The right forearm of a toy robot is a dart launcher, and this is the back half of its housing; the front half meets it at a plane through the launcher's axis, and has two screw posts with spigots 3.8 mm across and 1 mm long, 21.2 mm to either side of the axis and 42 mm below the housing's top. Heights are below the housing's top. An elbow stub of 18 by 20 mm enters the top, with a flange 23 mm wide from 2.4 to 4.2 mm. A gear case with the firing drive lies from 6 to 32.6 mm, reaches 24.3 mm behind the axis and is screwed to the magazine below it. The dart magazine has a round plate, 41 mm across, from 58.0 to 63.9 mm. At its back a lug 12.5 mm wide and 2 mm thick reaches 23.5 mm from the axis. Its barrels, a bundle 27 mm across, pass out of the bottom. The magazine must stay centred and must not turn under a twist of 0.3 N·m from outside; the firing drive's own torque stays between gear case and magazine. Loading a dart pushes with about 6 N. The elbow must hold a 90 N pull, shared with the front. Annual quantity: 100,000.

The magazine is a finished unit, so the housing only has to trap it. Two shelves 1.1 mm thick form a groove of 6.6 mm for the 5.9 mm plate. They overlap its rim by 0.9 mm and take the push of loading.

Between the shelves stand two ribs of 1.2 mm. Their inner corners pass 0.1 mm outside the plate and centre it. They leave 12.8 mm between them for the lug, which stops the magazine turning: 0.3 N·m at about 22 mm is 14 N on one rib.

The shell is ABS with walls of about 2 mm, pulled straight back; shelves, ribs and outer fins all stand along that pull. The top wall closes round the elbow's stub above its flange. The sides of that opening lean, so that the mould can shut along them. At the bottom a round nose leaves an opening of 29 mm, 1 mm clear of the barrels.

Two wells beside the magazine hold 2.3 mm screws, driven from behind so the front stays clean.

The part in FreeCAD (millimetres):

```python
"""Launcher back. The origin lies on the launcher's axis at the elbow's hinge, 25 above the housing's top; z points up and y to the back."""

import math
import FreeCAD as App
import Part
from FreeCAD import Vector

SMALL_R = 1
DRAFT = 1.0
SHUT_OFF = 4.0  # the lean of an edge along which the halves of a mould shut on each other
FOREARM_TOP = -25  # the housing's top, below the elbow's axis
LAUNCHER_HALF = (25.5, 26.5)
LAUNCHER_END, NOSE_END, NOSE_D = -95, -105.5, 38
SPINES = [(11, -50, -26.5, 32.5), (6.5, -88, -38, 31), (8, -93.5, -74, 31.8)]  # half width, from, to, how far out
PANELS = [(8, -41.5, -34, 32.5), (4.5, -69, -51.5, 31), (4.8, -87, -81, 31.8)]
SCREW_D, SCREW_HEAD, SCREW_POST, SCREW_WELL, SCREW_FLOOR = 2.3, 4.4, 4.8, 7.6, 2.6
LAUNCHER_SCREWS = [(-21.2, -67), (21.2, -67)]
WRIST_HALF = (9, 10)  # half width and half depth of the elbow's stub
LATCH_Z = -87.2
LATCH_T = 2.6
MAGAZINE_D = 41
GUIDE_X, GUIDE_Y, GUIDE_T = 7, 19.6, 1.2  # the launcher's ribs that centre the magazine


def spot(axis, a, b, h):
    """The point at height h along an axis; a and b are the other two coordinates, in the order x, y, z."""
    return Vector(*{"x": (h, a, b), "y": (a, h, b), "z": (a, b, h)}[axis])


def both(half):
    """An outline that is symmetric about a = 0, from its half."""
    return half + [(-a, b) for a, b in half[::-1]]


def rect(a0, a1, b0, b1):
    return [(a0, b0), (a1, b0), (a1, b1), (a0, b1)]


def outline(nodes, axis, h, inset=0.0):
    """The corners of a closed sketch, set in by inset."""
    n, pts = len(nodes), [complex(*p) for p in nodes]
    hand = math.copysign(1, sum((pts[k - 1].conjugate() * pts[k]).imag for k in range(n)))
    unit = lambda v: v / abs(v)
    ways = [(unit(pts[k] - pts[k - 1]), unit(pts[(k + 1) % n] - pts[k])) for k in range(n)]
    moved = [p + inset * hand * 1j * (u + v) / (1 + (u.conjugate() * v).real) for p, (u, v) in zip(pts, ways)]
    return [spot(axis, p.real, p.imag, h) for p in moved]


def polygon(points):
    return Part.Face(Part.makePolygon(points + points[:1]))


def ruled(*sketches):
    """A ruled loft whose flat sides are true planes."""
    faces = [polygon(sketches[0]), polygon(sketches[-1])]
    for low, high in zip(sketches, sketches[1:]):
        for k in range(len(low)):
            faces.append(polygon([low[k - 1], low[k], high[k], high[k - 1]]))
    solid = Part.Solid(Part.Shell(faces))
    if solid.Volume < 0:
        solid.reverse()
    return solid


def stack(axis, *levels):
    """A ruled loft through sketches (height, nodes, inset)."""
    return ruled(*(outline(nodes, axis, h, *inset) for h, nodes, *inset in levels))


def prism(nodes, axis, start, end, draft=DRAFT, bevel=0.0):
    """An extrusion that narrows from start to end by its draft, and may end in a bevel."""
    lean = (abs(end - start) - bevel) * math.tan(math.radians(draft))
    top = [(end - math.copysign(bevel, end - start), nodes, lean), (end, nodes, lean + bevel)] if bevel else [(end, nodes, lean)]
    return stack(axis, (start, nodes, 0), *top)


def brick(x0, x1, y0, y1, z0, z1):
    return Part.makeBox(x1 - x0, y1 - y0, z1 - z0, Vector(x0, y0, z0))


def turned(axis, at, *steps):
    """A revolve through (height, diameter), with its seam on the side away from the middle."""
    ends = [(steps[0][0], 0), *steps, (steps[-1][0], 0)]
    out = -1 if at[0] < 0 else 1
    side = (0, 1) if axis == "x" else (out, 0)
    section = polygon([spot(axis, at[0] + side[0] * d / 2, at[1] + side[1] * d / 2, h) for h, d in ends])
    return section.revolve(spot(axis, *at, 0), spot(axis, 0, 0, 1), 360)


def peg(axis, at, d, tip, root, draft=0.6):
    """A round post or cored hole, d across at its tip and wider at its root."""
    return turned(axis, at, (tip, d), (root, d + 2 * abs(root - tip) * math.tan(math.radians(draft))))


def bore(axis, at, d, start, end):
    return turned(axis, at, (start, d), (end, d))


def notch(axis, start, end, a0, a1, b0, b1):
    """A way through a wall that stands along the pull. One pair of its sides opens toward the start, for the mould to shut along them."""
    depth = abs(end - start)
    wider = depth * (math.tan(math.radians(SHUT_OFF)) - math.tan(math.radians(DRAFT)))
    mouth = rect(a0 - wider, a1 + wider, b0, b1)
    return stack(axis, (start, mouth), (end, rect(a0, a1, b0, b1), depth * math.tan(math.radians(DRAFT))))


def ribs(axis, nodes, start):
    """A rib that stands from start out to the wall."""
    return prism(nodes, axis, start, 66, -0.6)


BREECH_Z = LATCH_Z + LATCH_T + 0.1
MUZZLE_Z = LATCH_Z - 1.7


def launcher_skin(wall=0.0):
    wide, deep = LAUNCHER_HALF
    edge = lambda half: both([(half - 4.5, LAUNCHER_END), (half - 1.7, LAUNCHER_END + 3), (half, -70), (half, FOREARM_TOP - 5), (half - 4, FOREARM_TOP)])
    spines = [stack("y", (21, rect(-half - 5, half + 5, z0, z1), wall), (y - wall, rect(-half, half, z0 + 1, z1 - 2.5), wall * 0.8)) for half, z0, z1, y in SPINES]
    if wall:
        # a fillet on every edge but those of the open face
        spines = [spine.makeFillet(SMALL_R, [e for e in spine.Edges if e.CenterOfMass.y > 21 + 1e-3]) for spine in spines]
    steps = [(LAUNCHER_END + 4, NOSE_D + 2), (-99, NOSE_D + 2), (-99.6, NOSE_D), (NOSE_END - 1, NOSE_D - 1)]
    nose = turned("z", (0, 0), *((z, d - 2 * wall) for z, d in steps))
    nose = nose.common(prism(rect(-30, 30, NOSE_END + wall * 0.8, -80), "y", 0, 30))
    body = stack("y", (0, edge(wide), wall), (11.5 - wall * 0.3, edge(wide), wall + 0.3), (deep - wall, edge(18.5), wall * 0.7 + 1.2))
    return body.multiFuse([*spines, nose]).removeSplitter()


def wrist_opening(z):
    return notch("y", -0.1, WRIST_HALF[1] + 0.1, -WRIST_HALF[0] - 0.1, WRIST_HALF[0] + 0.1, z - 4.1, z + 4.1)


def launcher_half(*inside):
    wide, deep = LAUNCHER_HALF
    plates = [prism(rect(hand * (wide - 4), hand * (wide + out), z0, z1), "y", 0, y, 2, 0.5) for hand in (-1, 1) for z0, z1, y, out in ((-69, -44, 8, 0.9), (-91, -77, 7, 0.3))]
    knobs = [turned("x", (0, -36), (hand * (wide - 1), 11), (hand * (wide + 2.4), 9), (hand * (wide + 3), 6)).common(brick(-40, 40, 0, 9, -50, -20)) for hand in (-1, 1)]
    rams = [turned("z", (hand * 13.8, deep - 0.6), (-58, 2), (-57.5, 3.4), (-53.5, 3.4), (-53.3, 6), (-44, 6), (-43, 4)).common(brick(-30, 30, deep - 0.5, 40, -60, -40)) for hand in (-1, 1)]
    fins = [stack("y", (17, rect(hand * 12.5, hand * 20.5, z - 1.05, z + 1.05)), (24.5, rect(hand * 12.7, hand * 19.5, z - 0.9, z + 0.9)), (deep + 1.5, rect(hand * 13.2, hand * 16.5, z - 0.6, z + 0.6)))
            for hand in (-1, 1) for z in (-78.5, -81.5, -84.5, -87.5, -90.5)]
    half = launcher_skin().multiFuse([*plates, *knobs, *rams, *fins]).removeSplitter()
    shelves = [ribs("y", rect(-30, 30, z - 0.55, z + 0.55), 0) for z in (MUZZLE_Z - 0.9, BREECH_Z + 1.5 + 0.9)]
    guides = [ribs("y", rect(x - GUIDE_T / 2, x + GUIDE_T / 2, MUZZLE_Z - 1, BREECH_Z + 2.5), GUIDE_Y) for x in (-GUIDE_X, GUIDE_X)]
    clear = bore("z", (0, 0), MAGAZINE_D - 1.8, MUZZLE_Z - 3, BREECH_Z + 5)
    half = half.cut(launcher_skin(2).cut([*(shelf.cut(clear) for shelf in shelves), *guides, *inside]).removeSplitter())
    half = half.cut([wrist_opening(FOREARM_TOP - 1), bore("z", (0, 0), 29, NOSE_END - 1, NOSE_END + 3.5)])
    half = half.cut([turned("x", (0, -36), (hand * (wide + 1.8), 2.6), (hand * (wide + 3.1), 4.4)) for hand in (-1, 1)])
    return half.cut([prism(rect(-w, w, z0, z1), "y", y + 0.5, y - 0.7, 10) for w, z0, z1, y in PANELS])


# tubes in which the screws' heads lie
wells = [peg("y", at, SCREW_WELL, -1, 70) for at in LAUNCHER_SCREWS]
piece = launcher_half(*wells)

# in each well: the socket for the post's spigot, the screw's hole and the room for its head
socket = [(-1, SCREW_POST - 0.8), (1.1, SCREW_POST - 0.8), (1.1, SCREW_D + 0.3)]
seat = [(SCREW_FLOOR, SCREW_D + 0.3), (SCREW_FLOOR, SCREW_HEAD + 0.5), (SCREW_FLOOR + 80, SCREW_HEAD + 2.2)]
piece = piece.cut([turned("y", at, *socket, *seat) for at in LAUNCHER_SCREWS])

result = piece.removeSplitter()
Part.show(result)
```
